Inside a robot's wrist a bevel gear must drive the input of a reducer on the same axis, and your part joins them. From the point where the bevel pair's axes cross: the gear's 28 mm bore runs from 41 to 65 mm, with a keyway for a 6 × 6 × 20 key. The reducer's input is a sleeve with a 44 mm bore, 60 mm outside, from 68 to 124 mm, with a keyway for an 8 × 7 × 32 key. The sleeve runs in the reducer's own bearings and nothing else supports the gear. Peak torque is 70 N·m at up to 1,475 rpm, and the teeth push with 2.3 kN, 31 mm from the crossing point. The gear's position along the axis has to be set at assembly, to adjust its backlash. 1,500 are needed a year.

It is a stepped shaft, 67 mm long, turned from 42CrMo4 with both seats ground. Both are pressed 0.04 mm over their bores, 28.04 and 44.04 mm, because a key alone would hammer loose when the drive reverses; the keys are back-up. The big seat presses on the sleeve with about 44 MPa and swells its outside by 0.03 mm, right under the reducer's bearing at 72 to 79 mm. A 60 mm ball bearing of normal clearance has only 0.008 to 0.028 mm and would run tight, so the reducer's maker is asked for C4 bearings on its sleeve, which have 0.038 to 0.061 mm and keep 0.008 to 0.031 mm over the press.

Between the seats is a collar, 54 mm in diameter and 2.5 mm thick. The gear's hub stops on one side of it. The other side stops on the reducer's sleeve over a shim of nominally 0.5 mm, and picking that shim sets the backlash without touching the gear.

The gear overhangs. At the collar, 34 mm from the tooth force, the 28 mm seat sees 2,300 × 34 / 2,155 = 36 MPa of bending before the keyway's notch, which this steel bears easily. The big seat goes 40 mm into the sleeve, enough for the whole key.

The part in CadQuery (millimetres):

```python
"""J5 stub shaft. z = 0 is its gear end, 41 mm from the point where the bevel axes cross; z runs toward the reducer."""

import cadquery as cq


class Key:
    """A parallel key DIN 6885 A, with the depths of its seats in shaft and hub."""

    def __init__(self, shaft, width, height, length, sunk, proud):
        self.shaft = shaft
        self.width = width
        self.height = height
        self.length = length
        self.sunk = sunk
        self.proud = proud

    @property
    def seat(self):
        """The shaft's size where a gear is pressed on: r6, or m5 where a bearing shares the seat."""
        return self.shaft + (PRESS if self.shaft > 18 else BEARING_PRESS)


PRESS = 0.04
BEARING_PRESS = 0.011
KEY_44 = Key(44, 8, 7, 32, 4, 3.3)
KEY_28 = Key(28, 6, 6, 20, 3.5, 2.8)


def turned(profile):
    """Revolves corners (radius, height) about the z axis."""
    return cq.Workplane("XZ").polyline(profile).close().revolve(360, (0, 0, 0), (0, 1, 0))


def key_seat(key, height):
    """A closed keyway on the +x side of a shaft along z."""
    floor = cq.Plane(origin=(key.shaft / 2 - key.sunk, 0, height), xDir=(0, 0, 1), normal=(1, 0, 0))
    return cq.Workplane(floor).slot2D(key.length, key.width).extrude(key.height)


def keyed_shaft(profile, seats):
    part = turned(profile)
    for key, height in seats:
        part = part.cut(key_seat(key, height))
    return part


def stepped(*steps):
    """The profile of a solid shaft from (diameter, length) steps, with chamfered ends."""
    profile, z = [], 0
    for d, length in steps:
        profile += [(d / 2, z), (d / 2, z + length)]
        z += length
    first, last = profile[0][0], profile[-1][0]
    return [(0, 0), (first - 0.5, 0), (first, 0.5), *profile[1:-1], (last, z - 0.5), (last - 0.5, z), (0, z)]


# The big seat swells the reducer's sleeve by 0.03 under a bearing: order the reducer with C4 bearings on its sleeve
J5_STUB = stepped((KEY_28.seat, 24), (54, 2.5), (KEY_44.seat, 40.5)), [(KEY_28, 12), (KEY_44, 47)]

result = keyed_shaft(*J5_STUB)
```
